- It carries the torque of a knee drive's shaft to a tilting joint above, and ends the knee's travel.
- Datum: shaft axis, on the face toward the drive; y up, z away from the drive.
- The steel shaft ends in a 10 mm hexagon, one corner at 47°, and is clamped by an end screw 9 mm from the datum face.
- An 8 mm stop pin on the drive reaches 5 mm past the datum face, at 22 mm radius. It runs from −90° (straight) to +15° (bent), must meet 4 mm soft pads there, and metal 1° later. Fingers must not reach it.
- The tilt pin, 6 mm in bushes of 8 mm outside, lies along x at y = 24, z = 20 mm. It passes through a 16 mm wide block.
- A bridge is held by two M3 screws from above at x = ±5, z = 4.5 mm, on a face at y = 31 mm.
- Load: 27 N·m, from the drive or on the stops. 5 a year.

27 N·m reaches the tilt pin as about 1,230 N up and down at two lugs 22 mm apart. At a lug's root, 11 mm from the pin, that is 13.5 N·m on 14 × 6 mm, about 70 MPa. 7075 leaves room for shocks. The arm is milled from solid, and the hexagon is broached for its sharp corners.

The stop is a blind groove in the disc's hidden face, 8.2 mm wide and 6 mm deep, so it can't catch a finger. It runs from −91° to +16°. Pads in 3.9 mm holes just beyond its ends meet the pin a degree earlier. A 29 mm disc radius leaves 2.9 mm of rim outside the groove, and 9 mm of thickness leaves 3 mm behind it. The lugs stand 16.1 mm apart, with 3 mm of metal outside each bush.

The model, in build123d:

```python
"""Right knee output arm."""

import math
from build123d import *

POSE = {"right": (24, (-34, -8, 6), (0, 18, 0), -12), "left": (35, (9, 6, -28), (-9, 12, -34), 26)}
FLEXION_RANGE = {"hip": (-20, 100), "knee": (0, 105)}  # stop to stop, from upright: enough to rise from a low seat
TRAVEL = {f"{side} {axis}": [end - link * (axis == "hip") for end in ends] for side, (link, *_) in POSE.items() for axis, ends in FLEXION_RANGE.items()}
MUSCLE_SIDE = {"right hip": -1, "right knee": 1, "left hip": 1, "left knee": -1}  # along the unit's y: a hip's muscle lies behind, a knee's in front
PITCH = {2: 0.4, 3: 0.5, 4: 0.7, 5: 0.8, 6: 1, 8: 1.25}
CORE = {2: 1.6, 3: 2.5, 4: 3.3, 5: 4.2, 6: 5, 8: 6.8}
DEPTH = {2: 5, 3: 8, 4: 10, 5: 12, 6: 12}  # of a blind thread
BUSH_WALL = 1
TILT_X, TILT_Z, TILT_PIN = -42, 24, 6
ARM_X, ARM_T, ARM_R, ARM_HALF, ARM_TOP, LUG_H, LUG_L, LUG_GAP = -22, 9, 29, 14, 31, 18, 14, 16.1
HEX_AF = 10
STOP_PIN = 8
STOP_R = 22
STOP_GROOVE = 8.2
STOP_DEPTH = 6
STOP_GIVE = 1
STOP_PAD_D = 4
STOP_PAD_SEAT = 3.9
TEETH = 28
BRIDGE_SCREW = 5
TOOTH_ANGLE = 360 / TEETH
SHOE_AT = {name: flexed - 4.5 * TOOTH_ANGLE for name, (_, flexed) in TRAVEL.items()}  # the turn of the shaft's hexagon; MUSCLE_SIDE gives its sign
HIGH = (Align.CENTER, Align.CENTER, Align.MAX)
X, Y, Z = Vector(1, 0, 0), Vector(0, 1, 0), Vector(0, 0, 1)


def polar(r, angle):
    return r * math.cos(math.radians(angle)), r * math.sin(math.radians(angle))


def mouths(points, out):
    """Hole mouths at the points, on a face that looks along out."""
    return Locations(*[Plane(Vector(*p), z_dir=out) for p in points])


def drill_depth(d, depth):
    """Full-diameter depth of the core hole under a blind thread."""
    return depth + 3 * PITCH[d]


def drilled(d, depth, point=False):
    Cylinder(d / 2, depth, align=HIGH, mode=Mode.SUBTRACT)
    if point:
        with Locations((0, 0, -depth)):
            Cone(0, d / 2, 0.3 * d, align=HIGH, mode=Mode.SUBTRACT)


def tapped(d, depth=None):
    depth = depth or DEPTH[d]
    drilled(d, depth)
    drilled(CORE[d], drill_depth(d, depth), point=True)


def corners(sketch, keep):
    return [v for v in sketch.vertices() if keep(v.X, v.Y)]


def arm_outline():
    with BuildSketch() as outline:
        Circle(ARM_R)
        Rectangle(2 * ARM_HALF, ARM_TOP, align=(Align.CENTER, Align.MIN))
        fillet(corners(outline, lambda x, y: 1 < y < ARM_R), 6.5)
    return outline.sketch


def lug_outlines():
    with BuildSketch() as outline:
        with Locations(*[(s * (ARM_HALF + LUG_GAP / 2) / 2, ARM_TOP - LUG_L / 2) for s in (-1, 1)]):
            Rectangle(ARM_HALF - LUG_GAP / 2, LUG_L)
    return outline.sketch


ARM_TAPS = [(s * BRIDGE_SCREW, ARM_TOP, ARM_T / 2) for s in (-1, 1)]
ARM_PIN = (ARM_HALF, TILT_Z, ARM_X - TILT_X)


def stop_ends(name, beyond):
    """Places on the stop pin's circle in the arm, so many degrees beyond full extension and full flexion."""
    return [polar(STOP_R, MUSCLE_SIDE[name] * (end + side * beyond) - 90) for side, end in zip((-1, 1), TRAVEL[name])]


def stop_groove(name):
    first, last = stop_ends(name, STOP_GIVE)
    with BuildSketch() as groove:
        SlotArc(Edge.make_three_point_arc(first, polar(STOP_R, MUSCLE_SIDE[name] * sum(TRAVEL[name]) / 2 - 90), last), STOP_GROOVE)
    return groove.sketch


def stop_pads(name):
    return stop_ends(name, 2 * math.degrees(math.asin((STOP_PIN + STOP_PAD_D) / (4 * STOP_R))))


def arm_hexagon(name):
    """Turned to match the hexagon on the shaft's end."""
    return [polar(HEX_AF / math.sqrt(3), MUSCLE_SIDE[name] * SHOE_AT[name] + 60 * k) for k in range(6)]


name = "right knee"

with BuildPart() as arm:
    extrude(arm_outline(), ARM_T)
    extrude(lug_outlines(), ARM_T + LUG_H)
    with BuildSketch():
        Polygon(*arm_hexagon(name), align=None)
    extrude(amount=ARM_T, mode=Mode.SUBTRACT)
    extrude(stop_groove(name), STOP_DEPTH, dir=Z, mode=Mode.SUBTRACT)
    with mouths(stop_pads(name), -Z):
        drilled(STOP_PAD_SEAT, STOP_DEPTH)
    with mouths([ARM_PIN], X):
        drilled(TILT_PIN + 2 * BUSH_WALL, 2 * ARM_HALF)
    with mouths(ARM_TAPS, Y):
        tapped(3)

result = arm.part
```
